A spray-proof servo motor is closed at the back by this cover, which comes off for encoder service.

Datum: shaft axis and the cover's sealing side, z = 0, with the motor toward +z and y up.

- Rear face of the motor: 54 mm wide, from y -27 to 27.5, lower corners cut back through (±24.4, -18.7), (±18.3, -24.6) and (±14.8, -27).
- Its opening: 48.4 mm wide, from y -24.2 to 23.5, with screw bosses in the corners.
- Four M3 x 8 socket screws at (±21.5, 19) and (±20.3, -15).
- A 1 mm rubber gasket between, to be squeezed by 20%, with notches for metal contact outward of each screw.
- Encoder leads loop up to 4 mm behind z = 0, near the middle.
- The cover must be earthed through the motor, and may stand 9 mm deep.
- A flat place for a 25 x 16 mm label.
- 10,000 a year.

The gasket's squeeze should not depend on how hard someone turns a screw. Four stops, 3 mm across and 0.8 mm high, therefore meet the motor's face beside the screws and leave the 1 mm rubber 0.8 mm. They stay free of paint, so they earth the cover too. They are small: the screws get 0.5 Nm, which pulls with some 830 N each and puts at most 130 MPa on a stop, where A380 yields at about 160. 1 Nm would make it 260 MPa and crush them.

With stops, lips and a hollow on one side, the shape drops out of a die. A380 is cast to size, screw holes included, and needs no machining.

The screw face is 2.7 mm thick. In the middle a panel rises to 7.7 mm, hollowed 5.2 mm deep for the lead loops. Four lips, 2.5 mm high, centre the cover in the opening with 0.2 mm of play. A 26 x 17 mm recess, 0.5 mm deep, takes the label.

CAD program (FreeCAD, mm):

```python
"""Rear cover."""

import math
import FreeCAD as App
import Part
from FreeCAD import Vector

FRAME = 55
AXIS_H = FRAME / 2
BLOCK_L = 28.5
GASKET_GAP = 0.8
COVER_H = 7.7
DRAFT_OUT = 1
CORED_D = 3.6
EAR = (18.6, 25)
FLAT_HALF = 15
BLOCK_CHAMFER = 1.3
NECK_SIDE = ((27.2, 19), (24.8, 19))  # the second pair is the lower end of the outline's side, with its y turned negative
BLOCK_WALL = 2.8
ROOF_T = 4
COVER_SCREWS = [(side * u, v) for u, v in ((21.5, 19), (20.3, -15)) for side in (1, -1)]
COVER_T, COVER_WALL = 2.7, 2.5
COVER_FACE = [(24, 27.4), (25.3, 25.8), (26.8, 0), (23.3, -18.4), (17.9, -24.2), (14.6, -26.7)]  # outline of the screw face
PANEL = [(14.5, 26.4), (17, 23.5), (19.3, 4), (13, -26)]  # top corner, shoulder, widest point, foot
PANEL_DRAFT = 8
BADGE, BADGE_AT, BADGE_DEPTH = (26, 17), 11, 0.5
LIP_L, LIP_T, LIP_H, LIP_PLAY = 14, 1.8, 2.5, 0.2
STOP_D, STOP_OUT = 3, 3.4  # a stop outside each screw sets the gasket's squeeze and earths the cover


def slope(angle):
    return math.tan(math.radians(angle))


COVER_STOPS = [Vector(u, v, 0) * (1 + STOP_OUT / math.hypot(u, v)) for u, v in COVER_SCREWS]
BLOCK_TAPER = BLOCK_L * slope(DRAFT_OUT)


def symmetric_wire(half, z):
    """Close the right half of an outline, listed from top to bottom, with its mirror image.

    Two points make a line, three points an arc.
    """
    left = [[(-p[0], p[1]) for p in reversed(piece)] for piece in reversed(half)]
    bottom = [half[-1][-1], left[0][0]]
    top = [left[-1][-1], half[0][0]]
    edges = []
    for piece in half + [bottom] + left + [top]:
        points = [Vector(p[0], p[1], z) for p in piece]
        curve = Part.Arc(*points) if len(points) == 3 else Part.LineSegment(*points)
        edges.append(curve.toShape())
    return Part.Wire(edges)


def side_arc(x, end):
    """An arc that leaves (x, 0) upright and runs to end."""
    dx = x - end[0]
    radius = (dx ** 2 + end[1] ** 2) / (2 * dx)
    centre = x - radius
    angle = math.atan2(end[1], end[0] - centre) / 2
    return [(x, 0), (centre + radius * math.cos(angle), radius * math.sin(angle)), end]


def block_outline(top, inset=0, z=0):
    """The outline of the motor's rear face: square shoulders above, corners cut back below."""
    shoulder = top + inset
    corner = (AXIS_H, AXIS_H - BLOCK_CHAMFER)
    neck = (NECK_SIDE[1][0], -NECK_SIDE[1][1])
    ear = (EAR[0], -EAR[1])
    outline = symmetric_wire([
        [(AXIS_H - shoulder + AXIS_H - BLOCK_CHAMFER, shoulder), corner],
        [corner, (AXIS_H, 0)],
        side_arc(AXIS_H, neck),
        [neck, ear],
        [ear, (FLAT_HALF, -AXIS_H)],
    ], z)
    if inset:
        outline = outline.makeOffset2D(-inset, 2).Wires[0]
    return outline


def panel_outline(size, z, inset=0):
    """The panel's outline with its corners rounded to 2 mm, then moved inwards by inset."""
    top, shoulder, widest, foot = [Vector(size * u, size * v, 0) for u, v in PANEL]
    radius = 2
    circle = Part.Circle(shoulder, widest, foot)
    centre, reach = circle.Center, circle.Radius - radius
    up, down = Vector(0, 1, 0), Vector(0, -1, 0)
    normal = Vector(top.y - shoulder.y, shoulder.x - top.x, 0).normalize()
    along = Vector(normal.y, -normal.x, 0)

    # centres of the three corner rounds
    level = normal.dot(top) - radius
    y = top.y - radius
    top_c = Vector((level - normal.y * y) / normal.x, y, 0)
    h = level - normal.dot(centre)
    shoulder_c = centre + normal * h + along * math.sqrt(reach ** 2 - h ** 2)
    y = foot.y + radius
    foot_c = Vector(centre.x + math.sqrt(reach ** 2 - (y - centre.y) ** 2), y, 0)

    side_top = (shoulder_c - centre).normalize()
    side_foot = (foot_c - centre).normalize()
    r = radius - inset

    def arc(c, rad, start, end):
        return [c + start * rad, c + (start + end).normalize() * rad, c + end * rad]

    return symmetric_wire([
        arc(top_c, r, up, normal),
        [top_c + normal * r, shoulder_c + normal * r],
        arc(shoulder_c, r, normal, side_top),
        arc(centre, reach + r, side_top, side_foot),
        arc(foot_c, r, side_foot, down),
    ], z)


def panel_block(size, z, depth):
    """The drafted panel, from z down by depth."""
    end = panel_outline(size, z - depth, depth * slope(PANEL_DRAFT))
    return Part.makeLoft([panel_outline(size, z), end], True, True)


def cover_face():
    top, shoulder, widest, *foot = COVER_FACE
    return symmetric_wire([
        [top, shoulder],
        side_arc(widest[0], shoulder)[::-1],
        side_arc(widest[0], foot[0]),
        [foot[0], foot[1]],
        [foot[1], foot[2]],
    ], -COVER_T)


def badge_outline(z, inset=0):
    radius = 2.5
    x, y = BADGE[0] / 2 - radius, BADGE[1] / 2 - radius
    r = radius - inset
    d = r * math.sqrt(0.5)
    return symmetric_wire([
        [(x, y + r), (x + d, y + d), (x + r, y)],
        [(x + r, y), (x + r, -y)],
        [(x + r, -y), (x + d, -y - d), (x, -y - r)],
    ], z)


def lip_outline(z, inset=0):
    x, r = (LIP_L - LIP_T) / 2, LIP_T / 2 - inset
    return symmetric_wire([[(x, r), (x + r, 0), (x, -r)]], z)


inner = AXIS_H - BLOCK_TAPER - BLOCK_WALL - LIP_PLAY - LIP_T / 2

cover = Part.makeLoft([block_outline(AXIS_H, BLOCK_TAPER), cover_face()], True, True)
cover = cover.fuse(panel_block(1, -COVER_T, COVER_H - COVER_T))
cover = cover.makeFillet(0.8, [e for e in cover.Edges if e.CenterOfMass.z < -COVER_H + 0.01])
screw_face = [f for f in cover.Faces if abs(f.CenterOfMass.z + COVER_T) < 0.01][0]
panel_root = min(screw_face.Wires, key=lambda w: w.BoundBox.DiagonalLength)
cover = cover.makeFillet(0.5, panel_root.Edges)

hollow_depth = COVER_H - COVER_WALL
hollow = panel_block(0.8, 0, hollow_depth)
hollow = hollow.makeFillet(1, [e for e in hollow.Edges if e.CenterOfMass.z < -hollow_depth + 0.01])
cover = cover.cut(hollow)

badge = Part.makeLoft([
    badge_outline(-COVER_H),
    badge_outline(-COVER_H + BADGE_DEPTH, BADGE_DEPTH * slope(20)),
], True, True)
cover = cover.cut(badge.translated(Vector(0, BADGE_AT, 0)))

# four lips centre it in the motor's opening
lip = Part.makeLoft([lip_outline(0), lip_outline(LIP_H, LIP_H * slope(5))], True, True)
upright_lip = lip.rotated(Vector(0, 0, 0), Vector(0, 0, 1), 90)
lips = [
    lip.translated(Vector(0, -inner, 0)),
    lip.translated(Vector(0, AXIS_H - ROOF_T - LIP_PLAY - LIP_T / 2, 0)),
    upright_lip.translated(Vector(inner, LIP_L / 2, 0)),
    upright_lip.translated(Vector(-inner, LIP_L / 2, 0)),
]
stops = [Part.makeCone(STOP_D / 2, STOP_D / 2 - GASKET_GAP * slope(5), GASKET_GAP, at) for at in COVER_STOPS]
cover = cover.fuse(lips + stops)

holes = [
    Part.makeCone(CORED_D / 2 + COVER_T * slope(3), CORED_D / 2, COVER_T, Vector(u, v, -COVER_T))
    for u, v in COVER_SCREWS
]
cover = cover.cut(holes)

result = cover
Part.show(result)
```
